A robot's gripper rolls endlessly on this shaft. z = 0 is the gripper's mounting face, and z points into the wrist.

- Gripper: ISO 9409-1-50-4-M6, with four M6 on a 50 mm circle, a 31.5 mm register and a 6 mm dowel.
- A separately driven 12 mm screw runs through the middle. Its thrust bearing, 26 mm across, ends at z 9 and pushes with up to 5 kN.
- Bearing 25 × 42 × 13 at z 17 to 30. The fixed case begins at z 14, with a 38 mm hole.
- Spacer at z 30 to 35, then a gear of 25 mm bore to z 47, on a key 8 × 7 × 12. The gear must be held endways.
- Motor plate at z 53.
- Torque 15 N m, peak 22; bending 36 N m.
- Weight counts at the arm's end. 30 a year.

All the working faces are round and share one axis, so the spindle is turned. At the end of a long arm I choose 7075 over steel; it is anodised.

The flange is 63 mm across and 13 mm thick. That is full depth for the M6 threads and leaves 1 mm to the case. A 26.2 mm pocket behind the register seats the thrust bearing. On its ring-shaped floor, 5 kN is 12 MPa.

The bore is 12.5 mm, just clear of the screw. At the 25 mm bearing seat, 36 N m gives 25 MPa. A circlip groove behind the gear holds the stack, and the shaft ends at z 51, short of the motor plate.

The keyway is the thin spot: 4 mm deep, it leaves 2.25 mm over the bore. The key's side carries 22 N m / 12.5 mm = 1,760 N, or 37 MPa. The slot is open at the end for the square-ended key.

The part in CadQuery (millimetres):

```python
"""Roll spindle."""

import cadquery as cq

SHAFT_CLIP = {8: (7.6, 0.8, 1.5), 12: (11.5, 1, 1.8), 15: (14.3, 1, 2.2), 20: (19, 1.2, 2.6), 25: (23.9, 1.2, 3), 40: (37.5, 1.75, 4.4)}  # DIN 471: groove, thickness, width
KEY = {3: (3, 1.8, 1.4), 4: (4, 2.5, 1.8), 6: (6, 3.5, 2.8), 8: (7, 4, 3.3)}  # DIN 6885, by width: height, depth in the shaft, depth in the hub
GROOVE_PLAY = 0.1
SEAT_GRIP = 0.01
LEAD_IN = 0.5
SCREW_PASSAGE = 12.5
TWO_ROW_W = 13
FLANGE_D, FLANGE_PCD, FLANGE_REGISTER, REGISTER_DEPTH, FLANGE_DOWEL = 63, 50, 31.5, 6, 6  # ISO 9409-1-50-4-M6
THRUST_SEAT = (26.2, 2)


def shaft_keyway(d, width, z0, z1):
    """Along z, on the +x side of the shaft."""
    return (
        cq.Workplane("YZ", origin=(d / 2 - KEY[width][1], 0, (z0 + z1) / 2))
        .slot2D(z1 - z0, width, 90)
        .extrude(width)
    )


SPINDLE_SEAT, SPINDLE_GEAR, ROLL_GEAR_T = 17, 35, 12  # z where the bearing and the gear begin, and the gear's thickness
SPINDLE_KEYWAY = (SPINDLE_GEAR - 4.5, SPINDLE_GEAR + ROLL_GEAR_T + 9)  # open at the end, for a square-ended key

groove, clip, _ = SHAFT_CLIP[25]
gear_top = SPINDLE_GEAR + ROLL_GEAR_T
end = gear_top + 4
groove_top = gear_top + clip + GROOVE_PLAY
seat_r = (25 + SEAT_GRIP) / 2

outside = [
    (FLANGE_D / 2 - LEAD_IN, 0),
    (FLANGE_D / 2, LEAD_IN),
    (FLANGE_D / 2, 13 - LEAD_IN),
    (FLANGE_D / 2 - LEAD_IN, 13),
    (14, 13),
    (14, SPINDLE_SEAT - LEAD_IN),
    (14 - LEAD_IN, SPINDLE_SEAT),
    (seat_r, SPINDLE_SEAT),
    (seat_r, SPINDLE_SEAT + TWO_ROW_W),
    (24.96 / 2, SPINDLE_SEAT + TWO_ROW_W),
    (24.96 / 2, gear_top),
    (groove / 2, gear_top),
    (groove / 2, groove_top),
    (24.9 / 2, groove_top),
    (24.9 / 2, end - LEAD_IN),
    (24.9 / 2 - LEAD_IN, end),
]
inside = [
    (SCREW_PASSAGE / 2 + LEAD_IN, end),
    (SCREW_PASSAGE / 2, end - LEAD_IN),
    (SCREW_PASSAGE / 2, 9.1 + LEAD_IN),
    (SCREW_PASSAGE / 2 + LEAD_IN, 9.1),
    (THRUST_SEAT[0] / 2, 9.1),
    (THRUST_SEAT[0] / 2, REGISTER_DEPTH + LEAD_IN),
    (THRUST_SEAT[0] / 2 + LEAD_IN, REGISTER_DEPTH),
    (FLANGE_REGISTER / 2, REGISTER_DEPTH),
    (FLANGE_REGISTER / 2, LEAD_IN),
    (FLANGE_REGISTER / 2 + LEAD_IN, 0),
]

screw_holes = cq.Workplane("XY").polarArray(FLANGE_PCD / 2, 45, 360, 4).circle(6 / 2).extrude(13)
dowel_hole = cq.Workplane("XY").center(FLANGE_PCD / 2, 0).circle(FLANGE_DOWEL / 2).extrude(13)

spindle = (
    cq.Workplane("XZ")
    .polyline(outside + inside)
    .close()
    .revolve(360, (0, 0, 0), (0, 1, 0))
    .cut(screw_holes)
    .cut(dowel_hole)
    .cut(shaft_keyway(25, 8, *SPINDLE_KEYWAY))
)

result = spindle
```
